About 3.5 kg of electronics should go into a truck's control box as one unit, wired on the bench. The box opens at the front, 376 mm high and 620 mm wide. From the opening's lower edge and the box's centre line (right is positive), four M6 spacers stand at ±270, 38 and 338 mm high. A 35 W fanless computer has M4 feet at -140 ±108, 278 ±45; a top-hat rail takes M4 at -238 and 98, 108 high; a circuit board stands on M3 posts at 220 ±50, 148 ±35. Cables enter from behind at 150, 6 and 265 high, through bushings with 29 mm heads. The truck shakes over floor joints; 200 a year.

The computer has no fan, so what it stands on should carry heat away: bare aluminium, 5052-H32. A flat plate is all that the layout needs, laser-cut to 572 × 359 mm. It passes the opening with 17 mm to spare in height, and its side edges lie 16 mm outside the spacers' axes.

At 5 mm thick it takes the threads itself. M4 gets 1.25 diameters and M3 more, enough for light boxes, and no nuts have to be held behind the plate. The four M6 holes are 7 mm wide, since the spacers sit in a sheet-metal box that is never quite square.

The upper cables come through a 30 mm hole, which clears the bushing's head. The lower ones lie at the plate's edge, so there it has an open notch, and the plate can go in after those cables are in place.

The model, in FreeCAD:

```python
"""Mounting plate. x = 0 is its back, y = 0 the box's centre line with +y to the right, and z counts from the floor: the opening's lower edge lies at z = 1622."""

import FreeCAD as App
import Part
from FreeCAD import Vector

SIDES = (-1, 1)
COARSE = {4: 4.8, 5: 5.8, 6: 7, 10: 12}  # ISO 273 coarse, where bent or welded pieces meet
RAIL_Z = (1628, 1887)
RAIL_WAY = 150
MOUNT_T = 5
MOUNT_POSTS = [(s * 270, z) for z in (1660, 1960) for s in SIDES]
COMPUTER_AT, COMPUTER_HOLES = (-140, 1900), [(a * 108, b * 45) for a in SIDES for b in SIDES]
DIN_AT = (-70, 1730)
DIN_HOLES = [(-168, 0), (168, 0)]
BOARD_AT = (220, 1770)
BOARD_HOLES = [(a * 50, b * 35) for a in SIDES for b in SIDES]


def oblong(centre, size, r):
    """A rectangle about a centre, with rounded corners, as thick as the plate."""
    corner = Vector(0, centre[0] - size[0] / 2, centre[1] - size[1] / 2)
    box = Part.makeBox(MOUNT_T, size[0], size[1], corner)
    return box.makeFillet(r, [e for e in box.Edges if e.BoundBox.XLength > MOUNT_T / 2])


def span(u, v, r):
    """A rectangle from u[0] to u[1] and v[0] to v[1]."""
    return oblong((sum(u) / 2, sum(v) / 2), (abs(u[1] - u[0]), abs(v[1] - v[0])), r)


def around(centre, offsets):
    return [(centre[0] + u, centre[1] + v) for u, v in offsets]


def holes(points, d):
    """Cylinders for holes right through the plate."""
    return [Part.makeCylinder(d / 2, MOUNT_T + 2, Vector(-1, u, v), Vector(1, 0, 0)) for u, v in points]


plate = span((-286, 286), (RAIL_Z[0] - 2, 1985), 6)
cuts = holes(MOUNT_POSTS, COARSE[6])
cuts += holes([(RAIL_WAY, RAIL_Z[1])], 30)
cuts.append(oblong((RAIL_WAY, RAIL_Z[0] - 6), (30, 50), 12))
cuts += holes(around(COMPUTER_AT, COMPUTER_HOLES) + around(DIN_AT, DIN_HOLES), 4)
cuts += holes(around(BOARD_AT, BOARD_HOLES), 3)

result = plate.cut(cuts)
Part.show(result)
```
